Tension springs help to hold up a robot arm. Each end of a spring hooks on to an eye, and each eye swings on one of these pins.
- The pin stands in a reamed hole of 12, which goes right through an iron lug 19.8 thick, or 21 deep into a steel post. An M5 set screw, 10 below the face, grips it from the side.
- The eye has a plain bush of 14 bore, 25 long, and must swing freely with every movement of the arm.
- The hook lies 21 from the lug's face and pulls with about 500 N. It must not let the eye slip off.
- The pin's outer end is open to dust and to view.
- Yearly need: 400.

The spring pulls well outside the lug, so bending decides: 500 N × 21 mm = 10.5 N m. In the 12 mm shank that makes about 63 MPa, which is low for 42CrMo4 even when it comes and goes with every stroke.

The pin is turned in three steps. The shank is 11.96 across and 19 long, so it slides in, ends inside the lug and stays clear of the floor of the post's hole. The journal is 13.96 across and 25.4 long; its step rests on the lug's face and leaves the eye 0.4 of side play. The head, 30 across and 4.6 thick, keeps the eye on. Only the head is painted, as the shank and journal are fits.

The model, in FreeCAD:

```python
"""Spring pin."""

import FreeCAD as App
import Part
from FreeCAD import Vector

LEAD = 0.5
SLIP = 0.04

SPRING_EYE_W = 25
SPRING_PIN_D = 12
EYE_PLAY = 0.2
SPRING_BUSH = (14, 16, SPRING_EYE_W)

pin_r = (SPRING_PIN_D - SLIP) / 2
bush_r = (SPRING_BUSH[0] - SLIP) / 2
head_r = 30 / 2
bottom = -19
head_z = SPRING_EYE_W + 2 * EYE_PLAY
top = SPRING_EYE_W + 5

# The half section (radius, z), with a chamfer on each square outer corner that has room.
SPRING_PIN = [
    (0, bottom),
    (pin_r - LEAD, bottom),
    (pin_r, bottom + LEAD),
    (pin_r, 0),
    (bush_r, 0),
    (bush_r, head_z),
    (head_r - LEAD, head_z),
    (head_r, head_z + LEAD),
    (head_r, top - LEAD),
    (head_r - LEAD, top),
    (0, top),
]

points = [Vector(r, 0, z) for r, z in SPRING_PIN]
half_section = Part.Face(Part.makePolygon(points + points[:1]))

result = half_section.revolve(Vector(0, 0, 0), Vector(0, 0, 1), 360)
Part.show(result)
```
